The trigger wire of a power thyristor ends under an M4 screw, with a head up to 8 mm across, on the customer's trigger unit, and this part is the terminal between the two. The wire has 0.75 mm² of fine tinned copper strands in soft silicone insulation 2.2 mm across, carries 0.5 A pulses and leaves in line with the terminal; the joint must bear a straight pull of 45 N, and the insulation must be held too, so that handling does not bend the bare strands at their root. A silicone sleeve of 3 mm bore is afterwards stretched over the joint from the wire's side, the cabinet is dusty, sees condensation and may start at -40 °C, and we need 30,000 a year.

One strip of 0.8 mm brass does the whole job: a ring for the screw, then two pairs of wings, one crimped on the strands and one on the insulation. C260 brass is ductile enough to be blanked and then rolled shut round so small a wire, and tin protects it in the damp and suits the tinned strands.

The ring is 8 mm across, as wide as the screw's head, with a 4.2 mm hole. The first crimp starts 8.5 mm from the hole's centre, 4.5 mm clear of the head. It is 5 mm long and squeezes the strands from 0.75 to 0.65 mm², which grips them without solder.

The rear wings close to a 2 mm bore on the 2.2 mm insulation, enough to hold silicone without cutting it. A 2 mm window between the crimps shows where the insulation ends. Its spine is 1.6 mm wide and is not meant for the whole pull. If the rear grip took all of it, the spine would see 45 / (1.6 x 0.8) = 35 MPa of tension, and as the grip's axis lies 1.4 mm above the spine's mid-plane, another 45 x 1.4 / (1.6 x 0.8² / 6) = 369 MPa of bending. That makes about 400 MPa, where even half-hard C260 yields at about 360: the spine would bend and the rear grip tip down, though the tension alone would not tear it. The pull belongs to the front crimp, and the copper strands, far stiffer than the silicone, carry nearly all of it there. At 3.6 mm across, the rear crimp stretches the sleeve by a fifth.

CAD program (build123d, mm):

```python
"""Gate eye. The front wings are crimped shut on the strands, the rear ones on the insulation."""

from build123d import *

EYE_D, EYE_HOLE, EYE_T = 8, 4.2, 0.8
EYE_NECK_W, EYE_NECK_L, EYE_TAPER = 3.6, 8.5, 16
EYE_BARREL_W, EYE_BARREL_H, EYE_BARREL_L, EYE_SEAM = 3, 2.1, 5, 0.02  # the crimp squeezes 0.75 mm2 of strands to 0.65
EYE_GRIP_BORE, EYE_GRIP_L, EYE_WINDOW, EYE_SPINE_W = 2, 4, 2, 1.6  # the insulation ends in the window
EYE_GRIP_D, EYE_WINDOW_AT = EYE_GRIP_BORE + 2 * EYE_T, EYE_NECK_L + EYE_BARREL_L
EYE_GRIP_AT = EYE_WINDOW_AT + EYE_WINDOW
EYE_L = EYE_GRIP_AT + EYE_GRIP_L


def eye_neck():
    """Corners of the neck that tapers from the ring to the barrel."""
    flank = Vector(EYE_D / 2, 0).rotate(Axis.Z, -EYE_TAPER)
    half = [(flank.X, flank.Y), (EYE_NECK_W / 2, -EYE_NECK_L)]
    return [(-x, y) for x, y in half] + half[::-1]


def eye_tongue():
    """Ring, neck and the spine that carries the wings."""
    with BuildPart() as part:
        with BuildSketch():
            Circle(EYE_D / 2)
            Polygon(*eye_neck(), align=None)
            Rectangle(EYE_SPINE_W, EYE_L, align=(Align.CENTER, Align.MAX))
            Circle(EYE_HOLE / 2, mode=Mode.SUBTRACT)
        extrude(amount=EYE_T)
    return part.part


with BuildPart() as part:
    add(eye_tongue())
    with BuildSketch(Plane.XZ.offset(EYE_NECK_L)), Locations((0, EYE_BARREL_H / 2)):
        SlotOverall(EYE_BARREL_W, EYE_BARREL_H)
        SlotOverall(EYE_BARREL_W - 2 * EYE_T, EYE_BARREL_H - 2 * EYE_T, mode=Mode.SUBTRACT)
        Rectangle(EYE_SEAM, EYE_BARREL_H, align=(Align.CENTER, Align.MIN), mode=Mode.SUBTRACT)
    extrude(amount=EYE_BARREL_L)
    with BuildSketch(Plane.XZ.offset(EYE_GRIP_AT)), Locations((0, EYE_GRIP_D / 2)):
        Circle(EYE_GRIP_D / 2)
        Circle(EYE_GRIP_BORE / 2, mode=Mode.SUBTRACT)
        Rectangle(EYE_SEAM, EYE_GRIP_D, align=(Align.CENTER, Align.MIN), mode=Mode.SUBTRACT)
    extrude(amount=EYE_GRIP_L)

result = part.part
```
